This lid shuts the dirty-water tank of a floor scrubber. It is opened by hand after every shift and must stay where it is left. Datum: x from the centre line, y rearward of the hinge axis, z above the tank's top, in mm.

- Two friction hinges, 7 N m each, centred at x ±170, with their axis at z 5. Their moving leaves take M5 screws 46 to each side of the hinge's centre, at y 32, in a face at z 10.
- The leaves on the tank have M5 screws 12 to each side, at y 24. These are driven from above, with the lid in place.
- Foam seal: a ring 444 × 224 outside, centred at y 168, pressed down to z 10.
- Camera housings stand outside x ±296, back to y 176.
- Tank top behind them: x ±391, back to y 331.
- Suction below: up to 18 kPa.
- Swing: 88°. Splash and detergent; 500 a year.

With a blocked hose, suction pulls the lid down with about 18 kPa × 0.096 m² = 1.7 kN. A single skin would need ribs, which trap dirt. I rotomould the lid in polyethylene as a closed hollow body, 32 mm deep with 6 mm walls, smooth on the side that faces the dirty water.

A hollow body joined only at its rim is too soft. Its lower skin carries the 18 kPa alone, across about 200 mm within the seal. With a modulus of 800 MPa it sags 5 mm if its edges are held and 18 mm if they are free, at 10 to 12 MPa; polyethylene should see no more than about 5 MPa for long. So the upper skin has three grooves at x 0 and ±100, from y 55 to y 280, 20 mm wide at the bottom and 22 mm deep, with 2° of draft. The mould leaves 10 mm under them for two walls of 6 mm, so their floors fuse with the lower skin. Its free span is then 100 mm at most, with under 4 MPa and 2 mm of sag. The grooves lie on the outside, where a cloth reaches them, and their edges and corners are rounded.

It is light enough for its hinges. The skins and grooves weigh about 2.7 kg, with their centre 183 mm from the axis: 2.7 × 9.81 × 0.183 = 4.8 N m, against 14 N m of friction.

The plan is 574 mm wide between the camera housings and 782 mm behind them, so it covers the tank's top from the hinges back. The sides lean in by 7°, which frees the lid from its mould.

A 40 mm wide notch over each hinge lets a key reach the screws of the tank's leaf. The lid shrinks on to the mould there, and upright walls would grip it. So the notches' walls have 2° of draft, which widens each notch by 1.1 mm a side at the top. Four blind bosses with brass M5 threads are spin-welded into the underside. They are 15 mm long and end well short of the upper skin.

The part in CadQuery (millimetres):

```python
"""Tank lid. The origin lies on the ground under the machine's rear axle: the hinge axis is at y 24, the tank's top at z 950."""

import math
import cadquery as cq

SMALL_INSERT = (5, 14, 17, 15)
UPPER_X = 397
UPPER_BACK = 361
TOWER_Z = 950
TOWER_X = 290
WING_BACK = 205
HINGE_GAP = 10  # between a hinge's two mounting faces
LID_Z, LID_H, LID_WALL, LID_FRONT, LID_DRAFT = TOWER_Z + HINGE_GAP, 32, 6, 32, 7
LID_GROOVE_X, LID_GROOVE_Y, LID_GROOVE_W, LID_GROOVE_DEPTH = (-100, 0, 100), (79, 304), 20, 22  # their floors fuse with the lower skin
LID_CORE_DRAFT = 2  # in notches and grooves the lid shrinks on to its mould
LID_HINGE = (LID_FRONT - 8, TOWER_Z + HINGE_GAP / 2)
LID_HINGE_X = 170


def tan(angle):
    return math.tan(math.radians(angle))


SIDES = (1, -1)


def symmetric(half):
    return [*half, *((-u, *rest) for u, *rest in reversed(half))]


def outline(corners, height, inset=0):
    """A wire through anticlockwise corners (u, v, radius), moved in all round by inset."""
    points = [cq.Vector(u, v) for u, v, _ in corners]
    ends = []
    for k, (point, corner) in enumerate(zip(points, corners)):
        a = (point - points[k - 1]).normalized()
        b = (points[(k + 1) % len(points)] - point).normalized()
        turn = math.atan2(a.cross(b).z, a.dot(b))
        point = point + cq.Vector(-a.y - b.y, a.x + b.x) * (inset / (1 + a.dot(b)))
        radius = corner[2] - inset * math.copysign(1, turn)
        reach = radius * math.tan(abs(turn) / 2)
        ends.append((point - a * reach, point + b * reach))
    wire = cq.Workplane("XY", origin=(0, 0, height)).moveTo(ends[-1][1].x, ends[-1][1].y)
    for start, end in ends:
        wire = wire.lineTo(start.x, start.y).tangentArcPoint((end.x, end.y), relative=False)
    return wire.close().val()


def tapered(*levels):
    """A solid with straight flanks through levels (corners, height, inset)."""
    return cq.Workplane(obj=cq.Solid.makeLoft([outline(*level) for level in levels], True))


def oblong(u0, u1, v0, v1, radius):
    return [(u, v, radius) for u, v in ((u0, v0), (u1, v0), (u1, v1), (u0, v1))]


def boss(size, below=0):
    """Its seat is the same, run on below the skin."""
    _, shank, head, length = size
    return (
        cq.Workplane("XZ")
        .polyline([
            (0, -below),
            (head / 2 + below, -below),
            (shank / 2, (head - shank) / 2),
            (shank / 2, length - 1),
            (shank / 2 - 1, length),
            (0, length),
        ])
        .close()
        .revolve(360, (0, 0, 0), (0, 1, 0))
    )


def lid_body(inset):
    plan = symmetric([(TOWER_X - 3, LID_FRONT, 24), (TOWER_X - 3, WING_BACK + 5, 16), (UPPER_X - 6, WING_BACK + 5, 24), (UPPER_X - 6, UPPER_BACK - 2, 100)])
    body = tapered(*((plan, LID_Z + z, inset + z * tan(LID_DRAFT)) for z in (inset, LID_H - inset)))
    body = body.faces(">Z").edges().fillet(14 - inset)
    body = body.faces("<Z").edges().fillet(9 - inset)

    for side in SIDES:  # a notch over each hinge
        x = side * LID_HINGE_X
        notch = oblong(x - 20, x + 20, 0, LID_FRONT + 25, 6)
        body = body.cut(tapered(*((notch, LID_Z + z, -inset - z * tan(LID_CORE_DRAFT)) for z in (-10, LID_H + 10))))
        # the notch's whole rim, without the upright seams in its corners
        around = cq.selectors.BoxSelector((x - 30, 0, LID_Z - 1), (x + 30, LID_FRONT + 38, LID_Z + LID_H + 1), boundingbox=True)
        body = (
            body.edges(around)
            .filter(lambda e: e.BoundingBox().zlen < LID_H - 2 * inset - 1)
            .fillet(7 - inset)
        )

    floor = LID_Z + LID_H - LID_GROOVE_DEPTH
    for x in LID_GROOVE_X:  # in the hollow, each groove runs right through to the lower skin
        groove = oblong(x - LID_GROOVE_W / 2, x + LID_GROOVE_W / 2, *LID_GROOVE_Y, 8)
        tool = tapered(*((groove, floor + z, -inset - z * tan(LID_CORE_DRAFT)) for z in (-2 * inset, LID_GROOVE_DEPTH + 10)))
        body = body.cut(tool.faces("<Z").edges().fillet(4))
        around = cq.selectors.BoxSelector(
            (x - LID_GROOVE_W, LID_GROOVE_Y[0] - 10, LID_Z - 1),
            (x + LID_GROOVE_W, LID_GROOVE_Y[1] + 10, LID_Z + LID_H + 1),
            boundingbox=True,
        )
        body = body.faces("<Z or >Z").edges(around).fillet(7 - inset)
    return body


LID_LEAVES = ((48, 12, 24), (56, 46, 32))
LID_INSERTS = [
    (hinge * LID_HINGE_X - side * LID_LEAVES[1][1], LID_HINGE[0] + LID_LEAVES[1][2], LID_HINGE[1] + HINGE_GAP / 2)
    for hinge in SIDES
    for side in SIDES
]

lid = lid_body(0).cut(lid_body(LID_WALL))
for place in LID_INSERTS:
    lid = lid.cut(boss(SMALL_INSERT, 1).translate(place))

result = lid
```
